- Two of these, side by side under a tray, are slid fore and aft once to level an underwater vehicle.
- The pair must shift at least 55 kg·mm when moved 25 mm from the middle.
- Datum: the tray's underside on the hull's centre plane. Each weight is centred 20.5 mm to its side.
- The hull's bore is Ø200, with its axis 40 mm above the datum.
- Two M5 × 50 cap screws, 30 mm apart along the hull, are driven from below. They pass slots in the 4 mm tray into a 5 mm threaded bar on top.
- Lengthwise there is 130 mm, travel included.
- Dry inside; damp air is possible.
- 24 a year.

The shift asks for at least 1.1 kg a weight, in a space bounded by its twin and the round hull. A brass block 75 × 40 × 50 mm comes to 1.24 kg after drilling, so the pair moves 2 × 1.24 × 25 = 62 kg·mm. Its width leaves 1 mm between the two. The lower outer corner lies at a radius of √(40.5² + 90²) = 98.7 mm, 1.3 mm clear of the bore. With 25 mm of travel each way it uses 125 mm of length.

Brass is heavy, cuts easily and doesn't rust in damp air. Flat bar gives the section, so I only saw it, drill it and counterbore it.

The counterbores are 11 mm wide and 9 deep. They leave 41 mm under the heads: with tray and bar that makes 50, the full screw, and the heads stay out of the way.

The part in build123d (millimetres):

```python
"""Trim weight. X runs along the hull; the origin is the middle of the top face, 20.5 mm to the side of the brief's datum."""

import functools
import math
from collections import namedtuple
from build123d import *

DOWN = (Align.CENTER, Align.CENTER, Align.MAX)
OVER = Rot(0, 180, 0)
CLEAR = {3: 3.4, 4: 4.5, 5: 5.5, 6: 6.6}
Drilling = namedtuple("Drilling", "places d depth sink thread pitch length ream through", defaults=(0, 0, 0, 0, False, False))
Seat = namedtuple("Seat", "places steps lead gland", defaults=(0, None))  # flat-bottomed steps (diameter, depth) under a place; the second may have a 30 degree lead-in


def on(place, spots, z=0):
    return [place * Pos(x, y, z) for x, y in spots]


def plain(places, d, depth, sink=0):
    return Drilling(places, d, depth, sink, through=True)


TRAY_T = 4
WEIGHT = (75, 40, 50)
WEIGHT_SCREWS = [(-15, 0), (15, 0)]
NUT_BAR, WEIGHT_SCREW_L = (44, 12, 5), 50  # their screws are driven from below, into a bar that slides on top of the tray
WEIGHT_GRIP = WEIGHT_SCREW_L - TRAY_T - NUT_BAR[2]
WEIGHT_SEAT = Seat([place * OVER for place in on(Pos(), WEIGHT_SCREWS, -WEIGHT[2])], [(11, WEIGHT[2] - WEIGHT_GRIP)])
WEIGHT_HOLES = [plain(on(Pos(), WEIGHT_SCREWS), CLEAR[5], WEIGHT_GRIP + 1)]


def section(outside, inside=(), axis=Axis.X):
    """Half section between two lines of (station, radius); a third figure is the radius of an arc that ends there."""
    inside = inside or [(outside[0][0], 0), (outside[-1][0], 0)]
    points = [*outside, *inside[::-1], outside[0]]
    with BuildSketch(Plane.XY if axis == Axis.X else Plane.ZX) as sketch:
        with BuildLine():
            for a, b in zip(points, points[1:]):
                if len(b) == 3:
                    RadiusArc(a[:2], b[:2], b[2])
                elif a[:2] != b:
                    Line(a[:2], b)
        make_face()
    return sketch.sketch


def turn(outside, inside=(), axis=Axis.X, mode=Mode.ADD):
    revolve(section(outside, inside, axis), axis, mode=mode)


@functools.cache
def drill_body(d, depth, sink, thread, length, through):
    """The room of one hole: thread at its major diameter, countersink, and the drill's point."""
    line = [(-depth - 0.3 * d * (not through), 0 if not through else (thread or d) / 2)]
    if not through:
        line += [(-depth, d / 2)] + [(-length, d / 2), (-length, thread / 2)] * bool(thread)
    if sink:
        line += [((d - sink) / 2, d / 2), (0, sink / 2)]
    with BuildPart() as room:
        turn(line + [(1.5, line[-1][1])], axis=Axis.Z)
    return room.part


def drill(drillings):
    for hole in drillings:
        body = drill_body(hole.d, hole.depth, hole.sink, hole.thread, hole.length, hole.through)
        with Locations(*hole.places):
            add(body, mode=Mode.SUBTRACT)


def spot_face(seats):
    for seat in seats:
        for d, depth in seat.steps:
            with Locations(*seat.places):
                Cylinder(d / 2, depth, align=DOWN, mode=Mode.SUBTRACT)
        if seat.lead:
            (_, floor), (d, _) = seat.steps[:2]
            with Locations(*[place * Pos(0, 0, -floor) for place in seat.places]):
                Cone(d / 2 - seat.lead, d / 2 + seat.lead, 2 * seat.lead * math.sqrt(3), align=DOWN, mode=Mode.SUBTRACT)
        if seat.gland:
            floor = max((depth for _, depth in seat.steps), default=0)
            with BuildSketch(*[Plane(place).offset(-floor) for place in seat.places]) as rings:
                Circle(seat.gland.bore / 2 + seat.gland.width)
                Circle(seat.gland.bore / 2, mode=Mode.SUBTRACT)
            extrude(rings.sketch, -seat.gland.depth, mode=Mode.SUBTRACT)


with BuildPart() as weight:
    Box(*WEIGHT, align=DOWN)
    spot_face([WEIGHT_SEAT])
    drill(WEIGHT_HOLES)

result = weight.part
```
